Six loose brass weights, 195 g in all, lie in a cup inside a bench hardness tester, and this part must keep them there when the machine is carried, without touching them in a test. From the cup's rim: the bore is 37.6 mm, the top weight, 36 mm in diameter, can rise to 6 mm below the rim, and a lever can come down to 3.5 mm above it. A 3 mm rod hangs through the middle and may swing 0.3 mm sideways, a plate rises beside the cup 21 mm from its axis, and an M3 set screw enters through the cup's wall 3 mm below the rim; 400 are needed a year.

There are 9.5 mm between weight and lever, and both gaps must stay open. The lid is turned from aluminium bar in one simple profile.

- **Spigot.** 37.5 mm in diameter, a sliding fit, and 5 mm long. That gives the set screw a cylinder to press on and stops 1 mm above the highest position of the top weight.
- **Flange.** 2 mm thick, which leaves 1.5 mm below the lever. Its 41 mm diameter rests on the rim and passes the plate by 0.5 mm.
- **Bore.** 6 mm leaves 1.5 mm all round the rod, five times its swing, so the lid can't disturb the force. It is far too small to let a weight out.

The model, in build123d:

```python
"""Cup lid."""

from build123d import *

RUN = 0.05
WEIGHT_DS = (16, 20, 24, 28, 32, 36)
WEIGHT_CLEAR = 0.8
CUP_BORES = [14.5, *[d + 2 * WEIGHT_CLEAR for d in WEIGHT_DS]]
CUP_LID_D = 41
CUP_LID_T = 2
CUP_LID_BORE = 6
CUP_LID_SPIGOT = 5


def outline(corners, plane=Plane.XY):
    """A sketch through corners (u, v) or (u, v, radius); a negative radius is a chamfer."""
    with BuildSketch(plane) as sketch:
        Polygon(*[c[:2] for c in corners], align=None)
        for u, v, radius in [c for c in corners if len(c) > 2]:
            corner = sketch.vertices().sort_by_distance((u, v, 0))[0]
            fillet(corner, radius) if radius > 0 else chamfer(corner, -radius)
    return sketch.sketch


def turned(*profile, mode=Mode.ADD):
    """Revolves a closed profile of (diameter, z) or (diameter, z, radius) about z."""
    revolve(outline([(d / 2, *rest) for d, *rest in profile], Plane.XZ), Axis.Z, mode=mode)


spigot = CUP_BORES[-1] - 2 * RUN
with BuildPart() as lid:
    turned((CUP_LID_BORE, -CUP_LID_SPIGOT), (spigot, -CUP_LID_SPIGOT, -0.4), (spigot, 0), (CUP_LID_D, 0), (CUP_LID_D, CUP_LID_T, -0.5), (CUP_LID_BORE, CUP_LID_T))

result = lid.part
```
